In a sealed acid pump the impeller turns on a fixed axle, which is the part wanted here. Zero is the face under the front thrust ring; distances run toward the motor.

- Front socket: round, 10 mm, 11.8 mm deep, in the removable plastic casing. Its mouth is coned for the first 1.5 mm and holds the rod only beyond that.
- Rear socket: its face is at 86.2 mm, and it is 11 mm deep. It tapers from 10.15 to 9.92 mm, with a flat about 4.1 mm from the axis.
- A thrust ring, 3 mm thick, lies on each face. Its bore is 10.1 mm with a flat 4.15 mm from the axis. Neither ring may turn.
- Two carbon bearings of 10 mm bore run at 2,900 rpm, from 3.6 to 20.6 mm and from 65.6 to 82.6 mm. They need 0.1 mm of play.
- Sideways load: up to 125 N on the front bearing.
- Dilute hydrochloric and sulphuric acid, 0 to 80 °C, without hydrofluoric acid. Wetted metal is ruled out.
- It should fit either way round.
- 6,000 a year.

Carbon bearings need a hard, smooth partner that acid does not attack. Alumina gives both, and is acceptable because hydrofluoric acid is excluded. The rod is pressed, fired and ground to 9.9 mm, which leaves the 0.1 mm of play.

The load acts 12.1 mm from the front socket's face, and the socket holds the rod from 1.5 mm deeper, so the lever is 13.6 mm. There the flat leaves a section modulus of about 84 mm³. Even without help from the rear socket, the bending stress is about 125 × 13.6 / 84 = 20 MPa. That is low for alumina.

The length is 108.2 mm. The sockets' floors lie 109 mm apart, so 0.8 mm stays free and the casing can close without squeezing the rod.

A flat at each end, 4 mm from the axis and 15 mm long, covers the socket and the thrust ring and ends 1 mm beyond. The rear flat stops the rod from turning, and both flats hold the rings. They lie on the same side and are equally long, so the rod cannot be fitted the wrong way round. Cones of 1.5 mm guide the ends into their sockets.

The part in build123d (millimetres):

```python
"""Spindle."""

from build123d import *

IMPELLER_X = 75
SPINDLE_D = 9.9
SPINDLE_FLAT = 4
SOCKET = 11
LEAD_IN = 1.5
THRUST_T = 3
FLOAT = 0.6
MAGNET_X = 99
MAGNET_L = 45
SKIN = 2
CAPSULE_END_X = MAGNET_X + MAGNET_L + 2 * SKIN
FRONT_SEAT_X = IMPELLER_X - 2 * THRUST_T - FLOAT
REAR_SEAT_X = CAPSULE_END_X + 2 * THRUST_T + FLOAT
UP = (Align.CENTER, Align.CENTER, Align.MIN)
DOWN = (Align.CENTER, Align.CENTER, Align.MAX)
CUT = Mode.SUBTRACT


def outline(*corners):
    """A face through corners (x, y), or (x, y, fillet radius)."""
    with BuildSketch() as sketch:
        with BuildLine():
            Polyline([c[:2] for c in corners], close=True)
        make_face()
        for x, y, radius in (c for c in corners if len(c) == 3):
            fillet(sketch.vertices().sort_by_distance((x, y, 0))[0], radius)
    return sketch.sketch


def turned(*corners):
    """A body about z, from its half section (r, z)."""
    with BuildPart() as body:
        revolve(Plane.XZ * outline(*corners), Axis.Z)
    return body.part


stock = 0

r, span = SPINDLE_D / 2, REAR_SEAT_X - FRONT_SEAT_X
start, end, edge = -SOCKET, span + SOCKET, LEAD_IN + stock
with BuildPart() as spindle:
    add(turned((0, start), (r - LEAD_IN, start), (r + stock, start + edge), (r + stock, end - edge), (r - LEAD_IN, end), (0, end)))
    for z, toward in ((THRUST_T + 1, DOWN), (span - THRUST_T - 1, UP)):  # flats key the thrust rings and the rear socket, either way round
        with Locations((0, SPINDLE_FLAT + 1, z)):
            Box(SPINDLE_D, 2, 2 * SOCKET, align=toward, mode=CUT)

result = spindle.part
```
